- Job: joins the front and rear leg on one side of a scanner's frame, so that the two A-frames don't sway along the vehicle.
- Legs: 40 mm square slotted profile, leaning 25° inward. Their facing sides are 510 mm apart. On the tie's centre line each leg has a 6.6 mm cross hole, which a screw can enter from the leg's far side.
- One of the two ties also carries a 160 g battery isolator on its upper face: two M6 screws 88 mm apart, centred 170 mm forward of the tie's middle.
- Load: 350 N along the vehicle at the ridge, 633 mm above the legs' feet, shared by two ties.
- Outdoors, with dust, rain and vibration.
- 40 a year.

The tie is a 510 mm length of the same 40 mm slotted profile as the legs, in 6063-T6, sawn square and drilled in a jig. The slots take the isolator's screws anywhere along the upper face, so both ties can be one piece.

A 15 mm cross hole, 32 mm deep, lies 25 mm from each end. It takes a cross dowel with an M6 thread. The screw comes through the leg, runs down the profile's 6.8 mm core and draws the tie's end flat against the leg. Nothing stands outside the section.

If the legs hinged at their feet, each of the four tie ends would hold 350 N × 0.633 m / 4 = 55 N·m. An M6 screw at an assumed 5 kN, acting 20 mm from the edge of the end face, holds 100 N·m before the tie tips over that edge. The opposite edge lifts sooner: the end face has about 760 mm² and a section modulus of about 5300 mm³, so it starts to gape at 5 kN × 5300 mm³ / 760 mm² = 35 N·m. At 55 N·m the joint therefore holds, but it opens slightly on one side and gives a little. That can work the screws loose, so they go in with thread locker.

The model, in CadQuery:

```python
"""Side tie."""

import cadquery as cq

BOTH = (-1, 1)

PROFILE = 40
HALF = PROFILE / 2
SLOT, SLOT_LIP, SLOT_ROOM, SLOT_FLOOR, CORE_BORE = 8.2, 4, 20, 9, 6.8
DOWEL_D, DOWEL_BACK = 15, 25
REAR_FRAME_Y = -230
FRONT_FRAME_Y = 320


def symmetric(points):
    return [*points, *[(-x, y) for x, y in points[::-1]]]


def profile_bar(half, dowels=()):
    """Profile along z. dowels: the z of each dowel, which lies in the +x face."""
    under = HALF - SLOT_LIP
    slot_points = symmetric([(SLOT / 2, HALF), (SLOT / 2, under), (SLOT_ROOM / 2, under), (SLOT_ROOM / 2, SLOT_FLOOR + 3), (SLOT_ROOM / 2 - 3, SLOT_FLOOR)])
    slot = cq.Workplane("XY").polyline(slot_points).close().extrude(half, both=True)
    core = cq.Workplane("XY").circle(CORE_BORE / 2).extrude(half, both=True)
    corners = cq.Workplane("XY").rarray(30, 30, 2, 2).rect(6, 6).extrude(half, both=True)

    bar = cq.Workplane("XY").box(PROFILE, PROFILE, 2 * half).edges("|Z").fillet(2.5)
    bar = bar.cut(core).cut(corners)
    for angle in (0, 90, 180, 270):
        bar = bar.cut(slot.rotate((0, 0, 0), (0, 0, 1), angle))

    if dowels:
        holes = (
            cq.Workplane("YZ", origin=(HALF, 0, 0))
            .pushPoints([(0, z) for z in dowels])
            .circle(DOWEL_D / 2)
            .extrude(-32)
        )
        bar = bar.cut(holes)
    return bar


def joined_both_ends(half):
    return [s * (half - DOWEL_BACK) for s in BOTH]


half = (FRONT_FRAME_Y - REAR_FRAME_Y - PROFILE) / 2

result = profile_bar(half, joined_both_ends(half))
```
